Each pole's gas tank rests on two of these, one near each end. Heights are in mm below the tank's axis.

On one side lies a rib under the tank, with 18 mm holes at a radius of 332, every 30° from the lowest point to 60° either way. Beside the rib the tank's surface reaches a radius of 308. On the other side, 10 mm from the rib, stands the web of a cross bearer, from 310 down to 450.

The tank must bolt on with M16 either upright or rolled 30° left or right. At the front support, an M12 earth screw also passes through rib, support and bearer at 332, straight below the axis.

One support carries up to 7.6 kN: half of an 870 kg pole (estimated), plus line pull. A rolled pole adds about 0.9 kN m of turning moment. Outdoors; 1,800 a year.

The gap between rib and bearer is 10 mm, so the saddle is a flat 10 mm plate of S235, laser-cut and welded to the bearer's web. It is 440 mm wide and reaches 420 mm below the axis, 30 mm short of the bearer's lower edge, which leaves room for the weld.

Its upper edge is cut to a radius of 310 mm, 2 mm clear of the tank. Only the bolted rib carries the load.

The two 18 mm holes sit 30° either side of the lowest point. The rib has holes there in all three positions of the tank; at 60° one would be missing once it is rolled. They also lie 22 mm above the bearer, so the nuts clear it.

The worst bolt carries 7.6 / 2 + 0.9 / 0.332 = 6.5 kN, or 6,500 / (16 x 10) = 41 MPa on the hole's edge. A 13.5 mm hole takes the earth screw.

The model, in CadQuery:

```python
"""Saddle. Drawn about the tank's axis."""

from math import cos, radians, sin
import cadquery as cq


def polar(radius, angle, about=(0, 0)):
    return about[0] + radius * cos(radians(angle)), about[1] + radius * sin(radians(angle))


CLEARANCE = {4: 4.5, 5: 5.5, 6: 6.6, 8: 9, 10: 11, 12: 13.5, 16: 18, 20: 22}
GIRDER = (100, 50, 6)
BEARER = (140, 60, 7)
GIRDER_Z = 1650
BEARER_Z = GIRDER_Z + GIRDER[0] / 2 + BEARER[0] / 2
POLE_Z = 2150
POLE_ROLL = 30
RIB_ROOT_R = 308
RIB_BOLT_R = 332
SADDLE_W, SADDLE_T = 440, 10
SADDLE_BOLT_X, SADDLE_BOLT_DROP = polar(RIB_BOLT_R, 90 - POLE_ROLL)


def front_plane(y):
    """Sketches on it are drawn in (x, z), and grow toward the front."""
    return cq.Workplane("XZ", origin=(0, y, 0))


def about(size, middle=0):
    return middle - size / 2, middle + size / 2


foot, top = BEARER_Z - 40 - POLE_Z, -230
saddle = (
    front_plane(SADDLE_T)
    .moveTo(0, (top + foot) / 2)
    .rect(SADDLE_W, top - foot)
    .extrude(SADDLE_T)
    .edges("|Y")
    .fillet(12)
)
saddle = saddle.cut(front_plane(SADDLE_T).circle(RIB_ROOT_R + 2).extrude(SADDLE_T))
saddle = saddle.cut(
    front_plane(SADDLE_T)
    .pushPoints([(x, -SADDLE_BOLT_DROP) for x in about(2 * SADDLE_BOLT_X)])
    .circle(CLEARANCE[16] / 2)
    .extrude(SADDLE_T)
)
saddle = saddle.cut(
    front_plane(SADDLE_T)
    .moveTo(0, -RIB_BOLT_R)
    .circle(CLEARANCE[12] / 2)
    .extrude(SADDLE_T)
)

result = saddle
```
